Inside a fan's housing, the mains joints need a place of their own, away from gears and a moving link. Take the motor's shaft as axis and its rear face as datum. A gear case fills the space from 12 mm left to 42 mm right and 45 mm back; its lid's top is 19 mm up, with M3 screws 40.5 mm back, at 7.5 mm left and 37.5 mm right. A crank gear turns 24.5 mm below the axis. The housing is 112.8 mm inside and ends 71 mm back. The rotary switch (M7 neck, 2.5 mm lug 7.5 mm nearer the motor) faces left, 42 mm back and 11 mm down. The cord leaves rearward on the axis through a grommet for a 12.7 x 11.4 mm double-D hole. A 6 mm crimp connector needs holding, and motor leads arrive at front left. Yearly need: 50,000.

The free space is an L round the left and rear of the gear case, so the box takes that shape. Its underside stays 2.1 mm above the crank gear, and its floor and walls keep loose leads out of the teeth. It holds live joints, so the material is flame-retardant nylon (V0), which also insulates.

A 2.5 mm flange laps 8 mm over the lid and shares two of its screws, so the box needs no fixings of its own. The wall is 1.8 mm, drafted by 1 degree, and the mould parts under the flange. Two slides form the side openings: a 7.2 mm hole with a 2.8 mm one beside it, which keys the switch against turning, and the double-D hole, whose flats stop the cord from twisting. A socket on the floor grips the connector. The motor's leads enter through a notch in the front wall, open at the top, so they can be laid in after wiring.

The model, in FreeCAD:

```python
"""Switch box."""

from math import radians, sqrt, tan

import FreeCAD as App
import Part
from FreeCAD import Vector

DRAFT = 1.5
M3_PASS = 3.4
CASE_LEFT = -12
CASE_RIGHT = 42
CASE_L = 45
CASE_TOP = 17
LID_SCREWS = [(37.5, 4.5), (37.5, 40.5), (-7.5, 40.5)]
LID_T = 2
BOX_LEFT, BOX_FRONT, BOX_REAR, BOX_UNDER, BOX_WALL, BOX_DRAFT, BOX_FLANGE, BOX_LAP = -43, 6, 68.5, -22.4, 1.8, 1, 2.5, 9
BOX_SEAT, BOX_FLOOR = CASE_TOP + LID_T, BOX_UNDER + BOX_WALL
SWITCH_Y = 42
SWITCH_Z = -11
SWITCH_HOLE = 7.2
SWITCH_LUG = 7.5
LUG_HOLE = 2.8
CORD_HOLE, CORD_FLATS = 12.7, 11.4  # the double-D hole of a 5P-4 strain-relief bush
NOTCH_X = -32
NOTCH_Z = -13
SPLICE_AT = (16, 57)
SPLICE_D = 6


def rounded_wire(corners):
    """A closed wire through square corners, each given as (point, radius)."""
    arcs = []
    for i, (corner, radius) in enumerate(corners):
        before = corners[i - 1][0]
        after = corners[(i + 1) % len(corners)][0]
        start = corner + (before - corner).normalize() * radius
        end = corner + (after - corner).normalize() * radius
        centre = start + end - corner
        middle = centre + (corner - centre) * (1 / sqrt(2))
        arcs.append((start, middle, end))
    edges = []
    for i, (start, middle, end) in enumerate(arcs):
        edges.append(Part.LineSegment(arcs[i - 1][2], start).toShape())
        edges.append(Part.Arc(start, middle, end).toShape())
    return Part.Wire(edges)


def box_outline(z, inset=0.0, lap=0.0):
    """An L round the gear case's left and rear; lap widens it over the lid."""
    left, front, rear, right = BOX_LEFT + inset, BOX_FRONT + inset, BOX_REAR - inset, CASE_RIGHT - inset
    x, y, r = CASE_LEFT - 0.5 - inset + lap, CASE_L + 0.5 + inset - lap, 3.5 - inset
    inner, outer = 3 + inset, 8 - inset
    return rounded_wire([
        (Vector(x, front, z), r),
        (Vector(x, y, z), inner),
        (Vector(right, y, z), r),
        (Vector(right, rear, z), outer),
        (Vector(left, rear, z), outer),
        (Vector(left, front, z), r),
    ])


def drafted_box(top, bottom, inset=0.0):
    """The L-shaped block, narrowing downward by the draft."""
    narrowing = (top - bottom) * tan(radians(BOX_DRAFT))
    wires = [box_outline(top, inset), box_outline(bottom, inset + narrowing)]
    return Part.makeLoft(wires, True, True)


def fillet_bottom(shape, radius):
    """Round the edges of the lowest face."""
    bottom = min(shape.Faces, key=lambda face: face.CenterOfMass.z)
    return shape.makeFillet(radius, bottom.Edges)


def notch_outline(z, inset=0.0):
    """The notch's rectangle at height z."""
    x, y = 14 / 2 - inset, 12 / 2 - inset
    cx, cy = NOTCH_X, BOX_FRONT + 1
    return Part.makePolygon([
        Vector(cx - x, cy - y, z),
        Vector(cx + x, cy - y, z),
        Vector(cx + x, cy + y, z),
        Vector(cx - x, cy + y, z),
        Vector(cx - x, cy - y, z),
    ])


def box_room():
    """The inside of the switch box, and the notch for the motor's leads."""
    top = BOX_SEAT + BOX_FLANGE
    room = fillet_bottom(drafted_box(top, BOX_FLOOR, BOX_WALL), 0.5)
    narrowing = (top - NOTCH_Z) * tan(radians(4))
    notch = Part.makeLoft([notch_outline(top), notch_outline(NOTCH_Z, narrowing)], True, True)
    return room.fuse(notch)


def cord_hole(play=0.0):
    """The cutter for the cord's bush, through the rear wall."""
    height = CORD_FLATS + 2 * play
    flats = Part.makeBox(2 * CORD_HOLE, 4, height, Vector(-CORD_HOLE, BOX_REAR - 4, -height / 2))
    return Part.makeCylinder(CORD_HOLE / 2 + play, 4, Vector(0, BOX_REAR, 0), Vector(0, -1, 0)).common(flats)


box = fillet_bottom(drafted_box(BOX_SEAT, BOX_UNDER), 1.5)
flange = Part.Face(box_outline(BOX_SEAT, lap=BOX_LAP)).extrude(Vector(0, 0, BOX_FLANGE))
box = box.fuse(flange).removeSplitter()
box = box.cut(box_room())

for x, y in LID_SCREWS[1:]:
    box = box.cut(Part.makeCylinder(M3_PASS / 2, BOX_FLANGE + 2, Vector(x, y, BOX_SEAT - 1)))

switch_hole = Part.makeCylinder(SWITCH_HOLE / 2, 4, Vector(BOX_LEFT, SWITCH_Y, SWITCH_Z), Vector(1, 0, 0))
lug_hole = Part.makeCylinder(  # keys the switch
    LUG_HOLE / 2, 4, Vector(BOX_LEFT, SWITCH_Y - SWITCH_LUG, SWITCH_Z), Vector(1, 0, 0)
)
box = box.cut(switch_hole).cut(lug_hole).cut(cord_hole(0.05))

# a socket for the neutral's connector
socket_r = (SPLICE_D + 3.2) / 2
socket = Part.makeCone(socket_r, socket_r - 7 * tan(radians(DRAFT)), 7, Vector(*SPLICE_AT, BOX_FLOOR))
bore = Part.makeCylinder(SPLICE_D / 2 - 0.04, 7, Vector(*SPLICE_AT, BOX_FLOOR))
box = box.fuse(socket).cut(bore).removeSplitter()

result = box
Part.show(result)
```
